- Job: closes the side wall of a round floor robot behind its bumper, one on each side. The left one lets a speaker be heard; the right one lets out the fan's exhaust.
- Datum: the robot's vertical axis and the floor. The opening spans 40° of arc.
- Below: a cover wall of radius 171.45 to 173.45 with its top at 21.5 mm. Inside it is a floor plate of radius 169, from 19.3 to 21.8 mm high.
- Two lugs on that plate start 17.05° either side of the opening's centre.
- Above: a shell edge at 70 mm, radius 172 to 174, leaning inward as it rises.
- Partitions behind reach a radius of 171.3 mm near the bottom and 170.8 near the top. Below 24.3 mm and above 67.3 mm they stay within a radius of 169, up to 17° either side of the opening's centre.
- The exhaust room lies behind the right grille from its rear end to 8° ahead of its centre, between 25 and 62 mm high. Its feed duct measures 250 mm².
- 200,000 a year. Both sides should come from one tool.

The panel continues the round wall, so it is a 2 mm ABS shell following the radius of its neighbours from 21.6 to 69.9 mm. It needs no screws. A tongue below drops between floor plate and cover wall, and one above stands behind the shell's edge, so the neighbours trap it. The tongues span 34°, just short of the lugs, which stop it sliding round.

Sound and air pass through 246 holes of 1.8 mm, in staggered rows. About 180 of them face the exhaust room: 180 × 2.54 = 458 mm², 1.8 times the duct's area.

All the holes run parallel instead of pointing at the robot's axis. The injection mould can then open along them, and plain pins form every hole without slides. The panel is symmetrical about its middle, so the same moulding fits left and right.

The part in CadQuery (millimetres):

```python
"""Grille."""

import cadquery as cq

WALL = 2
RADIUS = 174
FOOT_RADIUS = 173.4
SKIRT = 19
SILL = 21.5
BAND = 70
GRILLE_HALF = 20
VENT = 1.8
VENT_PITCH = 5.4
VENT_LOW = 27.5
VENT_ROWS = 12
VENT_COLUMNS = 21
FLOOR = 19.3


def turned(*profile, start, sweep):
    """Revolves a profile (radius, z) about the upright through the origin."""
    return (
        cq.Workplane("XZ")
        .polyline(profile)
        .close()
        .revolve(sweep, (0, 0, 0), (0, 1, 0))
        .rotate((0, 0, 0), (0, 0, 1), start)
    )


def wall_radius(z):
    """The outside of the round wall, which leans out as it rises."""
    return FOOT_RADIUS + (RADIUS - FOOT_RADIUS) * (z - SKIRT) / (BAND - SKIRT)


low, high = SILL + 0.1, BAND - 0.1
grille = turned(
    (wall_radius(low), low),
    (wall_radius(high), high),
    (wall_radius(high) - WALL, high),
    (wall_radius(low) - WALL, low),
    start=-GRILLE_HALF,
    sweep=2 * GRILLE_HALF,
)

tongue = dict(start=3 - GRILLE_HALF, sweep=2 * GRILLE_HALF - 6)
grille = grille.union(
    turned(
        (169.2, FLOOR + 0.3),
        (171.2, FLOOR + 0.3),
        (171.2, low),
        (172.4, low),
        (172.4, low + 2.3),
        (169.2, low + 2.2),
        **tongue,
    )
)
grille = grille.union(
    turned(
        (169.4, high - 2.2),
        (173, high - 2.3),
        (173, high),
        (171.3, high),
        (171.3, high + 2.3),
        (169.4, high + 2.3),
        **tongue,
    )
)

vents = [
    ((k - (n - 1) / 2) * VENT_PITCH, VENT_LOW + row * VENT_PITCH / 2)
    for row in range(VENT_ROWS)
    for n in [VENT_COLUMNS - row % 2]
    for k in range(n)
]
grille = grille.cut(
    cq.Workplane("YZ", origin=(160, 0, 0)).pushPoints(vents).circle(VENT / 2).extrude(20)
)

result = grille
```
